When a pool robot is lifted out, water must leave its debris chamber through the floor while dirt and sand from 0.2 mm stay in. One piece covers the drain and clamps the rubber valves beside it.

Datum: the middle of the drain, x across its width, y along it.

- Drain opening: 17 x 124 mm.
- Two rubber flaps, 1 mm thick, lie on the floor. Their fixing strips run from 9 to 20 mm either side of the middle, out to y = 96 mm at opposite ends and to 66 mm at their other ends, with a 6.2 mm hole round each screw. Each needs about 0.2 mm of squeeze.
- Screw bosses for 2.9 mm screws: (14.5, -56), (14.5, -8), (14.5, 40), (14.5, 88), and the same four turned half round.
- Suction holds a tongue of each flap up against this piece: x = -6.5 to 9, y = 1.5 to 60, and half round.
- Load: about 6 N of wet debris.
- Chlorinated water at 35 °C.

The piece has to be a sieve and a clamp at once. I mould PP round a cut piece of polyester mesh with 0.18 mm openings, which holds 0.2 mm sand and needs no frame or glue.

The plate is 40 x 192 mm, so it covers both rubber strips to their ends, and 2.5 mm thick. Four windows of 9 x 24 mm let the water through; the tongues overlap them by at least 2 mm. The bars between them support the mesh, which measures 18 x 120 mm and is held all round.

Under each of the eight screws stands a 6 mm pad, 0.8 mm high. The screws clamp through these pads onto the floor, so beside each screw the 1 mm rubber is squeezed by 0.2 mm, however hard someone tightens. Midway between screws, 48 mm apart, that squeeze is missed: rubber of about 3.5 MPa would push back with 3.5 x 0.2 x 11 = 7.7 N/mm, which would bow the 2.5 mm plate by some 4 mm, so there it only rests on the rubber. Any gap stays at a few hundredths of a millimetre, too small for 0.2 mm sand, and the pads in their holes keep the strips in place. Two short bars of the same height close the gaps between the flaps at the drain's ends, where dirt would otherwise slip under the plate.

To squeeze the rubber all along, the plate must change. It needs a further screw midway between each two in a row, six in all, each with its pad, its boss in the floor and its hole in the flap. Pads and end bars become 1 mm high, and a ridge 1 mm wide and 0.25 mm high runs from pad to pad and presses into the rubber. Counting the rubber beside it as another millimetre, the ridge meets 3.5 x 0.2 x 2 = 1.4 N/mm. Over 24 mm instead of 48 that bows the plate by 4 x 1.4 / 7.7 / 16 = 0.05 mm, which leaves 0.2 mm of squeeze.

CAD program (CadQuery, mm):

```python
"""Drain plate. Clamps both flaps, and lets the water out through its mesh when the robot is lifted."""

import cadquery as cq

DRAFT = 1
CLEAR_D = 3.3
LUG = 2.5
MOUTH_Y = 32
MOUTH_L = 120
DRAIN_L = 124
DRAIN_WINDOW = (9, 24)
DRAIN_WINDOWS_Y = (17, 44)
FLAP_T = 1
FLAP_SQUEEZE = 0.2
FLAP_STRIP = (9, 20)
FLAP_LAP = 4
FLAP_SCREWS = [(s * sum(FLAP_STRIP) / 2, s * y) for s in (1, -1) for y in (-56, -8, 40, 88)]
FLAP_END = MOUTH_Y + MOUTH_L / 2 + FLAP_LAP
DRAIN_PLATE, STANDOFF_D = (2 * FLAP_STRIP[1], 2 * FLAP_END), 6
MESH_T = 0.3
DRAIN_MESH_Z = 1
DRAIN_MESH = (DRAIN_WINDOW[0] + 9, DRAIN_L - 4)


def twice(*ys):
    """Points on the y axis, and their copies half a turn about z."""
    return [(0, s * y) for s in (1, -1) for y in ys]


plate = (
    cq.Workplane("XY")
    .placeSketch(cq.Sketch().rect(*DRAIN_PLATE).vertices().fillet(4))
    .extrude(LUG, taper=DRAFT)
)

# close the ends between the flaps
ends = (
    cq.Workplane("XY")
    .pushPoints(twice(DRAIN_L / 2 + 2))
    .rect(2 * FLAP_STRIP[0] - 0.4, 3)
    .extrude(FLAP_SQUEEZE - FLAP_T, taper=DRAFT)
)

# the screws clamp through these, not through the rubber
standoffs = (
    cq.Workplane("XY")
    .pushPoints(FLAP_SCREWS)
    .circle(STANDOFF_D / 2)
    .extrude(FLAP_SQUEEZE - FLAP_T)
)

windows = (
    cq.Workplane("XY", origin=(0, 0, -2))
    .pushPoints(twice(*DRAIN_WINDOWS_Y))
    .rect(*DRAIN_WINDOW)
    .extrude(5)
    .edges("|Z")
    .fillet(2)
)

drain_mesh = (
    cq.Workplane("XY", origin=(0, 0, DRAIN_MESH_Z))
    .rect(*DRAIN_MESH)
    .extrude(MESH_T)
    .edges("|Z")
    .fillet(3)
)

screw_holes = (
    cq.Workplane("XY")
    .pushPoints(FLAP_SCREWS)
    .circle(CLEAR_D / 2)
    .extrude(3 * LUG / 2, both=True)
)

result = (
    plate.union(ends)
    .union(standoffs)
    .cut(windows)
    .cut(drain_mesh)
    .cut(screw_holes)
)
```
